- Holds and insulates the 24 V coil that releases a motor's brake.
- Brake body: iron, with a ring groove 22 mm inside, 33 mm outside and 17.5 deep, open toward the moving armature. Nothing may stand out of the groove.
- Coil: 1,200 turns of 0.2 mm wire, 0.22 over the enamel, wound directly on this part. Its leads leave outward through an 8 mm gap in the groove's outer wall.
- The part is bonded in the groove.
- Coil temperature to 140 °C; winding tension is the only real load.
- Needed: 12,000 a year.

The wire needs 1,200 × 0.22² = 58 mm² if packed square, and the groove's section is 96 mm², so the walls have to be thin. PPS with 40% glass fills thin walls, insulates and stays stiff at 140 °C.

The spool is 22.2 mm in the bore and 32.8 outside, which leaves 0.1 all round for the bond; the bore's draft opens the inner gap to 0.28 at one end. It is 17.2 long and so sits 0.3 below the groove's mouth, clear of the armature.

The flanges are 0.8 thick at the rim and 0.95 at the tube. That slope lets the two slides that form the winding channel draw outward. A core pin forms the bore with 0.6° of draft, so the tube's wall runs from 0.95 down to 0.77. About 67 mm² is left for wire. The flanges are plain. The winding's outer end leaves straight from its open outside; the inner end starts at the tube and has to be led up the inside of one flange, with a strip of polyimide tape between it and the turns. Wire and tape take under 1.5 mm² of the 67.

The model, in FreeCAD:

```python
"""Brake spool."""

import math
import FreeCAD as App
import Part
from FreeCAD import Vector

BOBBIN_DRAFT = 0.6
COIL_GROOVE = (22, 33)
SPOOL_WALL, SPOOL_L, SPOOL_PLAY = 0.8, 17.2, 0.1


def slope(angle):
    return math.tan(math.radians(angle))


def half_section(*points):
    """The (radius, z) outline of a round piece."""
    corners = [Vector(r, 0, z) for r, z in points]
    return Part.Face(Part.makePolygon(corners + corners[:1]))


SPOOL_D = (COIL_GROOVE[0] + 2 * SPOOL_PLAY, COIL_GROOVE[1] - 2 * SPOOL_PLAY)
SPOOL_TUBE = SPOOL_D[0] + 2 * SPOOL_WALL + 0.3


def spool_bore():
    return [(SPOOL_D[0] / 2, 0), (SPOOL_D[0] / 2 + SPOOL_L * slope(BOBBIN_DRAFT), SPOOL_L)]


def spool_channel():
    return [(SPOOL_D[1] / 2, SPOOL_L - SPOOL_WALL), (SPOOL_TUBE / 2, SPOOL_L - SPOOL_WALL - 0.15), (SPOOL_TUBE / 2, SPOOL_WALL + 0.15), (SPOOL_D[1] / 2, SPOOL_WALL)]


spool = half_section(*spool_bore(), (SPOOL_D[1] / 2, SPOOL_L), *spool_channel(), (SPOOL_D[1] / 2, 0)).revolve(Vector(0, 0, 0), Vector(0, 0, 1), 360)

result = spool
Part.show(result)
```
